The steering servo of a small truck needs protection from kerb knocks. A sprung cam between servo and horn gives way; this part is the horn. 10,000 a year.

Datum: the servo's axis, at the cam hub's face; heights run downward.
- The acetal hub has a post of 4.8 mm and two lobes, 4.0 mm deep and up to 5.7 mm from the axis. Their helical flanks fall 4.2 mm in 86°, in either hand. The horn must ride down them and centre again. The steering's lock stops let it turn 65° on the hub at most.
- Spring: 8.8 mm outside, 1 mm wire, pushing up at 5.5 mm with about 24 N.
- Ball stud: 10 mm from the axis, standing upward, with its foot at 7.1 mm and its ball's centre at 3.5 mm. Its self-tapping thread is 2.2 × 4.4 mm.
- The cam starts to give near 0.1 N m; design for 0.17 N m.
- Dry running, with some dust.

The horn slides on acetal without oil under repeated knocks. I choose unfilled nylon: it is tough, runs well against acetal, and has no glass to scratch the hub. Helical valleys would be slow to cut, while a mould forms them directly.

The body is a barrel of 11.8 mm with a 5.0 mm bore on the hub's post. Its top has two valleys with the lobes' own flanks, 0.15 mm deeper than the lobes, so the flanks carry and not the floor. Below them a 9.2 mm pocket takes the spring. A sleeve of 6.7 mm inside the coil centres it and lengthens the bearing on the post.

The arm is 2 mm thick and tapers toward the ball stud. A 5 mm boss reaches 3.6 mm further down, so the stud's whole thread finds material.

0.17 N m at 10 mm is 17 N. Where the arm leaves the barrel it is 6.6 mm wide, and 17 × 4.1 / 14.5 gives about 5 MPa in bending. The ball stands 4.6 mm above the arm's middle, which adds 17 × 4.6 / 7.1 = 11 MPa in twist.

The part in CadQuery (millimetres):

```python
"""Servo horn. z points up: the cam hub's face, from which the brief measures downward, is at z = 42.3. The ball stud lies on +x."""

import math
import cadquery as cq

DRAFT = 0.7  # on moulded walls
RUN = 0.2  # running clearance in moulded and die-cast holes
PILOT = 1.7  # for 2.2 tapping screws
BOSS = 5
TYRE_R = 35
WHEEL_AT = 15  # centre plane, outward of the kingpin
CAMBER = 6
KINGPIN_X = 62
STEER_ARM = (-3.5, 16, 2.2)  # foot of the ball stud on the knuckle
STUD_H = 3.6


def polar(length, angle):
    return length * math.cos(math.radians(angle)), length * math.sin(math.radians(angle))


KINGPIN = (KINGPIN_X, TYRE_R - polar(WHEEL_AT, CAMBER)[1])


def on_hub(out, up):
    """(x, z) of a point of the cambered hub."""
    c, s = polar(1, CAMBER)
    return KINGPIN[0] + out * c - up * s, KINGPIN[1] + out * s + up * c


STEER_BALL = on_hub(STEER_ARM[0], STEER_ARM[2] + STUD_H)
STUD_FOOT_Z = STEER_BALL[1] - STUD_H
HORN_R = 10
SAVER_D = 11.8
SAVER_POST = 4.8
SAVER_SEAT = 36.8
HORN_T = 2
CAM_Z, CAM_H, CAM_SWEEP = 42.3, 4.2, 86  # each flank falls so far in so many degrees; the lock stops leave the horn 65 at most
SAVER_SPRING = dict(wire=1, outer=8.8, active_coils=5, free_length=17.2)


def level(z):
    return cq.Workplane("XY", origin=(0, 0, z))


BOTH = (-1, 1)
HORN_Z = STUD_FOOT_Z - HORN_T


def saver_lobes(depth):
    """Two lobes under the hub's face, whose flanks are helices of either hand; the horn's valleys have the same flanks, and are a little deeper."""

    def twisted(hand, inside, outside):
        corners = [polar(inside, 90 + s * CAM_SWEEP) for s in BOTH] + [polar(outside, 90 + k * CAM_SWEEP) for k in (1, 0, -1)]
        return level(CAM_Z).polyline(corners).close().twistExtrude(-depth, hand * CAM_SWEEP * depth / CAM_H)

    lobe = twisted(1, 1.6, SAVER_D).intersect(twisted(-1, 1.2, SAVER_D + 1))
    return lobe.union(lobe.rotate((0, 0, 0), (0, 0, 1), 180))


SAVER_POCKET = SAVER_SPRING["outer"] + 0.4

r, hole, pocket, top = SAVER_D / 2, (SAVER_POST + RUN) / 2, SAVER_POCKET / 2, CAM_Z - 0.2
sleeve = SAVER_SPRING["outer"] / 2 - SAVER_SPRING["wire"] - 0.05

horn = (
    cq.Workplane("XZ")
    .polyline([(hole, top), (r - 0.1, top), (r, HORN_Z), (pocket + 0.1, HORN_Z), (pocket, SAVER_SEAT), (sleeve, SAVER_SEAT),
               (sleeve - 0.04, SAVER_SEAT - 3), (hole, SAVER_SEAT - 3)])
    .close()
    .revolve(360, (0, 0, 0), (0, 1, 0))
    .cut(saver_lobes(CAM_H - 0.05))
)

arm = (
    level(HORN_Z)
    .polyline([(pocket + 0.3, 3.6), (HORN_R, 2.2), (HORN_R, -2.2), (pocket + 0.3, -3.6)])
    .close()
    .extrude(HORN_T)
)
horn = (
    horn.union(arm)
    .union(level(HORN_Z).center(HORN_R, 0).circle(BOSS / 2).extrude(HORN_T))
    .union(level(HORN_Z).center(HORN_R, 0).circle(BOSS / 2).extrude(-3.6, taper=DRAFT))
    .cut(level(STUD_FOOT_Z).center(HORN_R, 0).circle(PILOT / 2).extrude(-8))
)

result = horn
```
